The motor shaft of a robot joint drives a strain wave reducer, and a cable tube passes through it. Stations are in mm from its front end.

- 0 to 5 and 53.5 to 58.5: ball bearings, 17 mm bore.
- 5 to 13.5: the reducer's cam, 18 mm bore with a flat.
- 16.5 to 21.5: a seal, whose lip runs on 20 mm. Fixed parts behind it have a 21 mm bore.
- 35.5 to 49.5: magnet ring, 30 mm bore.
- 58.5 to 71.5: brake disc and encoder ring, 16 mm bore; the disc has a flat.
- Inside: an 8 mm tube that turns separately. Its bearing, 12 mm outside and 3.5 mm wide, starts at 65.5.
- Torque 1.5 N m, 3,030 rpm, grease at the front.
- 120 a year.

Everything has to slide on from one end or the other, so the diameters climb to a single 33 mm collar behind the magnets. Cam and magnets come from the front, bearing and brake from the rear.

I turn it from C45 bar, since a seal lip would wear a groove in aluminium. Plain C45 bar has only about 200 HB, though, and at 3.2 m/s a seal lip wants 45 HRC, or it wears a groove here too. So the 20 mm seal track is induction-hardened from 15 to 23, to at least 45 HRC and about 1 mm deep. The track and both 17 mm journals are then ground, which also takes off what the heat has warped there. The journals are 0.005 mm over size for a light press, as thin bearings lose their play under a heavier one. The magnet seat is 0.08 mm under its bore and the cam and brake seats 0.04 mm, which is room for adhesive. Flats 0.4 mm deep back up the bond at cam and brake.

The 9 mm bore clears the tube by 0.5 mm all round, and a 12.02 mm pocket at the rear takes its bearing. The brake seat keeps about 1.6 mm of wall at its flat. At 1.5 N m the shear there is only a few MPa.

The model, in CadQuery:

```python
"""Large rotor shaft. z = 0 is the joint's seam: the shaft's front end lies at z = -14, and the brief's stations run from there toward -z."""

import cadquery as cq

SEAM = 0.5
NUT_T = 5
RIM_T = 5
PILOT_H = 1.5
SENSOR_T = 4
REAR_WALL = 8
BRAKE_T = 8
BALL_W = 5
FLAT = 0.4
ROTOR_BORE = 9
TUBE_BALL = 12
TUBE_BALL_IN = 6
REAR_JOURNAL = 17
SHAFT_END = 2
SLIP = 0.04
BEARING_SLIP = 0.02
THIN_PRESS = 0.005
BOND = 0.08

ring_w = 8
cup_l = 20
stator_l = 20
rotor_seat = 30
journal = 17
cam_w = 7

# Stations along the axis, from the seam inward
z_ring0 = -SEAM - NUT_T
z_ring1 = z_ring0 - ring_w
z_spline = z_ring1 - 2 - RIM_T
z_cam = z_spline - cam_w
z_cup = z_spline - cup_l
z_sensor = z_cup - SENSOR_T
z_wall = z_sensor - 3 - stator_l
z_rear = z_wall - REAR_WALL
z_brake = z_rear - BRAKE_T
z_tail = z_brake - SHAFT_END + TUBE_BALL_IN
shoulder = journal + 3


def steps(z, *runs):
    """Points (r, z) of cylinders that follow one another from z: (diameter, where it ends)."""
    points = []
    for d, end in runs:
        points += [(d / 2, z), (d / 2, end)]
        z = end
    return points


def half_section(outside, inside, edge=0.3):
    """The half section between two contours that both run toward -z; its square outer corners get a lead-in."""
    ring = [cq.Vector(r, z) for r, z in inside + outside[::-1]]
    points = []
    for a, b, c in zip(ring[-1:] + ring[:-1], ring, ring[1:] + ring[:1]):
        u, v = (b - a).normalized(), (c - b).normalized()
        broken = u.cross(v).z > 0.99 and min((b - a).Length, (c - b).Length) > 2.5 * edge
        points += [b - u * edge, b + v * edge] if broken else [b]
    return cq.Workplane("XZ").polyline(points).close()


def flat_on(d, z0, z1, play=0):
    """What a flat takes off a seat of this diameter, toward +x."""
    return (
        cq.Workplane("XY")
        .box(FLAT + 1, d, z1 - z0, centered=(False, True, False))
        .translate((d / 2 - FLAT - play / 2, 0, z0))
    )


stock = 0

# The seal's track, 15 to 23 from the front end, is induction-hardened to at least 45 HRC, about 1 mm deep, before it is ground
front, rear, fit = z_spline + PILOT_H, z_brake - SHAFT_END, THIN_PRESS + stock
outside = steps(
    front + BALL_W,
    (journal + fit, front),
    (journal + 1 - SLIP, z_cam),
    (shoulder + stock, z_sensor - 5),
    (rotor_seat - BOND, z_wall + 4),
    (rotor_seat + 3, z_wall + 2),
    (REAR_JOURNAL + 2.5, z_wall),
    (REAR_JOURNAL + fit, z_wall - BALL_W),
    (REAR_JOURNAL - 1 - SLIP, rear),
)
inside = steps(
    front + BALL_W,
    (ROTOR_BORE, z_tail + 1),
    (TUBE_BALL - 1, z_tail),
    (TUBE_BALL + BEARING_SLIP, rear),
)

result = (
    half_section(outside, inside)
    .revolve(360, (0, 0, 0), (0, 1, 0))
    .cut(flat_on(journal + 1, z_cam, front, SLIP))
    .cut(flat_on(REAR_JOURNAL - 1, rear, z_rear, SLIP))
)
```
